150,000 a year: the hinged prop under the rear of a desk terminal, which sets the screen's angle.

Datum is the hinge axis, an M5 bolt 8.5 mm below the cover's flat floor. Two lugs carry it; with their friction washers they end at ±49 mm, and 235 N of clamping along the bolt holds the angle. Between the lugs, spring coils fill a 7 mm radius. The spring's loop, 22 mm wide, of 2 mm wire, presses the prop down with 31 N at 36 mm behind the axis.

An acetal strip, 97 mm long, slides on the free edge and glides on the desk. It grips a 2.5 mm thickness to a depth of 6.6 mm, and a 0.5 mm barb catches 4.3 mm from its seat. The strip's round edge is centred 63 mm from the axis. Seen from there it must stop at 15 and 53 degrees below the floor.

Worst load: 100 N up on the strip, folded.

The prop is a plate between two cheeks, moulded in ABS. Side slides form the cheeks' outer faces and the 5.2 mm bolt holes.

The cheeks are 4 mm thick and stand outside the lugs, where the bolt clamps them on the washers. Their corners are the stops: one 22 mm behind the axis meets the cover's floor when folded, and one 14 mm ahead of it when open.

The plate is 2.5 mm thick to suit the strip and starts 10 mm behind the axis, clear of the coils. A groove near its edge takes the barb, with 0.25 mm of room so that it surely clicks in. A cross rib 5 mm high, just behind the spring's loop, carries its push to the cheeks. Eight lower ribs leave the middle free for the loop.

Across the 98 mm between cheeks, 100 N shared by the whole plate gives 100 × 98 / 8 / (52.5 × 2.5² / 6) = 22 MPa without the ribs, about half of ABS's yield. The grooved edge sees more and needs a test. The plate meets the cheeks with a 1.25 mm radius.

The model, in CadQuery:

```python
"""Tilt flap."""

from math import asin, atan, cos, degrees, hypot, radians, sin, tan
import cadquery as cq

SIDES = (-1, 1)
DRAFT = 1
TAPER = tan(radians(DRAFT))
SOLE_T = 1.5
BODY_TILT = 4
REAR_LOW = (331, -8)
PIVOT_Y, PIVOT_DROP, HINGE_X, HINGE_T = 258, 8.5, 44, 4
FLAP_L, FLAP_HEEL, FLAP_TOP, FLAP_T, STRIP_T, TILT = 65, -14.4, -7, 2.5, 1.2, (-3, 35)
NOSE_R = FLAP_T / 2 + STRIP_T
NOSE = (FLAP_L - NOSE_R, FLAP_TOP - FLAP_T / 2)  # centre of the strip's round edge, which glides on the desk
SPRING_LEG = 36


def floor_at(y):
    return REAR_LOW[1] - (REAR_LOW[0] - y) * TAPER


PIVOT_Z = floor_at(PIVOT_Y) - PIVOT_DROP
PIVOT_HEIGHT = SOLE_T + 15 + PIVOT_Y * sin(radians(BODY_TILT)) + PIVOT_Z * cos(radians(BODY_TILT))  # above the desk
FLAP_DOWN = degrees(asin((PIVOT_HEIGHT - NOSE_R) / hypot(*NOSE)) + atan(NOSE[1] / NOSE[0]))
FLAP_GAP = FLAP_DOWN + BODY_TILT + DRAFT  # between flap and enclosure floor


def block(x0, x1, y0, y1, z0, z1):
    return cq.Workplane("XY", origin=(x0, y0, z0)).box(x1 - x0, y1 - y0, z1 - z0, centered=False)


def drafted(at, w, h, depth, taper=DRAFT):
    """A rectangle centred on a point, drawn upwards with draft."""
    return cq.Workplane("XY", origin=at).rect(w, h).extrude(depth, taper=taper)


def prism(points, x0, x1):
    """A side view (y, z) from x0 to x1."""
    return cq.Workplane("YZ", origin=(x0, 0, 0)).polyline(points).close().extrude(x1 - x0)


CHEEK_X, FLAP_UNDER = HINGE_X + HINGE_T + 1, FLAP_TOP - FLAP_T
STRIP_HALF = CHEEK_X - 0.5  # the strip lies between the cheeks, which run on to the nose
CATCH_Y = FLAP_L - 6.5


def flap_hole(s):
    r, length = 5.2 / 2, HINGE_T + 1
    return cq.Workplane(obj=cq.Solid.makeCone(
        r, r + length * tan(radians(0.6)), length,
        cq.Vector(s * (CHEEK_X - 0.5), 0, 0), cq.Vector(s, 0, 0),
    ))


def stop(y, tilt):
    """Lies on the enclosure's floor."""
    angle = radians(FLAP_GAP + tilt)
    return (y, (PIVOT_DROP + y * sin(angle)) / cos(angle))


cheek = [(FLAP_HEEL, FLAP_UNDER), (NOSE[0], FLAP_UNDER), (NOSE[0] - 0.2, FLAP_TOP + 2), stop(22, TILT[0]), (4, 7), (-4, 6.5), stop(-14, TILT[1])]

flap = block(-CHEEK_X - 1, CHEEK_X + 1, 10, NOSE[0], FLAP_UNDER, FLAP_TOP)
flap = flap.cut(block(-CHEEK_X - 0.2, CHEEK_X + 0.2, FLAP_L - 9.2, CATCH_Y, FLAP_TOP - 0.6, FLAP_TOP))  # takes the strip's barb
flap = flap.union(drafted((0, SPRING_LEG + 4, FLAP_TOP), 2 * CHEEK_X + 2, 1.8, 5))  # carries the spring's push to the cheeks
for s in SIDES:
    side = prism(cheek, s * (CHEEK_X - 1), s * (CHEEK_X + HINGE_T))
    side = side.intersect(drafted((s * (CHEEK_X + 10), 20, FLAP_UNDER), 20.17, 100, 25, taper=0.51))
    flap = flap.union(side).cut(flap_hole(s))
    for x in (16, 24, 32, 40):
        flap = flap.union(drafted((s * x, 33, FLAP_TOP), 1.6, 40, 4))


def is_root(edge):
    c = edge.Center()
    return abs(c.x) > STRIP_HALF and 0 < c.y < FLAP_L - 9 and abs(c.z - FLAP_TOP) < 0.1


flap = flap.edges("|Y").filter(is_root).fillet(FLAP_T / 2)  # where the cheeks meet the plate, up to the strip

result = flap
```
